Inside a robot's gearbox the output shaft is split, so that a loose gear can run on the steel pin between its halves. This is the half away from the wheel. It steadies the shaft and turns a sensor disc.

Positions from the case's seam, in mm:
- Loose gear's end face: 4.95.
- Pin: 2 diameter, squared to 1.5 from 5.1 to its tip at 10. It must drive this piece without slip.
- Bearing: ABS, bore 5.5, from 6.2 to 9.4, the first 0.3 being a lead-in. Its inner face stops the shaft from moving outward.
- Disc: socket 5.38 round with flats 3.6 apart, and on each flat two crush ribs, 0.1 high, that grip the shaft. It seats against a shoulder at 10.5 and may use the shaft up to 18.4.
- Radial load up to 6.2 N, 200 rpm, hardly any torque.
- 40,000 a year.

Load and torque are small: 6.2 N over 5.4 × 2.9 mm is 0.4 MPa. What counts is low friction in a plain ABS bore, and acetal gives that without a bush. It is moulded.

A flange of 7.2, from 5.1 to 6.05, takes the end thrust with 0.15 mm of play to the case. Its other face stays 0.15 off the loose gear. From there the shaft is 5.4 round up to 10.5, where two flats begin and leave the shoulder that the disc stops on. The flats run 7.9 mm, to the tip, which is chamfered 0.4 to start the disc.

The pin presses into a square socket, 1.45 against 1.5, that ends at 10, so the pin's tip sets the depth. A square drives the disc without relying on friction. Two slides form the shaft, which therefore stays parallel.

CAD program (CadQuery, mm):

```python
"""Shaft stub."""

import cadquery as cq

LEAD_IN = 0.3
END_PLAY = 0.15
WINDOW_X = 17.5
SENSOR_ARM = (14, 7)
GEARBOX_X = 32.4
CASE_WALL = 1.4
RELIEF_Z = GEARBOX_X - WINDOW_X - SENSOR_ARM[0] / 2 - 0.3
INNER_BEARING_Z = RELIEF_Z - CASE_WALL
SHAFT_D, SHAFT_FLATS, SHAFT_L, FLAT_L = 5.4, 3.6, 36.8, 7.9  # TT motor output shaft
SHOULDER_Z = SHAFT_L / 2 - FLAT_L
TIP_HOLE_D, TIP_HOLE_DEPTH = 1.8, 3.6  # in each end of the shaft
PIN_D = 2
OUTPUT_PIN_L = 20
SQUARE = 1.5
SQUARE_CORNER = 0.2
SQUARE_TIGHT = 0.05
THRUST_D = 7.2
OUTPUT_WHEEL = (5.1, 7.3)
SOCKET_Z = OUTPUT_WHEEL[0]  # the pin's socket opens this far from the seam


def double_d(d, flats):
    """A circle with two flats, square to y."""
    return cq.Sketch().circle(d / 2).rect(d + 1, flats, mode="i").clean()


def lead_in(d, z):
    """The chamfer at the mouth of a bore that runs up from z."""
    return cq.Workplane(
        obj=cq.Solid.makeCone(
            d / 2 + LEAD_IN, d / 2 - LEAD_IN, 2 * LEAD_IN, pnt=cq.Vector(0, 0, z)
        )
    )


def shaft_end():
    """One end of the output shaft: journal and flats."""
    flats = (
        cq.Workplane("XY", origin=(0, 0, SHOULDER_Z))
        .placeSketch(double_d(SHAFT_D, SHAFT_FLATS))
        .extrude(FLAT_L)
    )
    return (
        cq.Workplane("XY", origin=(0, 0, SOCKET_Z))
        .circle(SHAFT_D / 2)
        .extrude(SHOULDER_Z - SOCKET_Z)
        .union(flats)
        .faces(">Z")
        .edges()
        .chamfer(0.4)
        .faces(">Z")
        .workplane(origin=(0, 0, SHAFT_L / 2))
        .hole(TIP_HOLE_D, TIP_HOLE_DEPTH)
    )


def square_socket():
    """The press seat of the output pin's end, which stops on its floor."""
    side = SQUARE - SQUARE_TIGHT
    return (
        cq.Workplane("XY", origin=(0, 0, SOCKET_Z))
        .rect(side, side)
        .extrude(OUTPUT_PIN_L / 2 - SOCKET_Z)
        .edges("|Z")
        .fillet(SQUARE_CORNER)
        .union(lead_in(PIN_D - LEAD_IN, SOCKET_Z))
    )


# thrust flange
flange = (
    cq.Workplane("XY", origin=(0, 0, SOCKET_Z))
    .circle(THRUST_D / 2)
    .extrude(INNER_BEARING_Z - END_PLAY - SOCKET_Z)
)

result = shaft_end().union(flange).cut(square_socket())
```
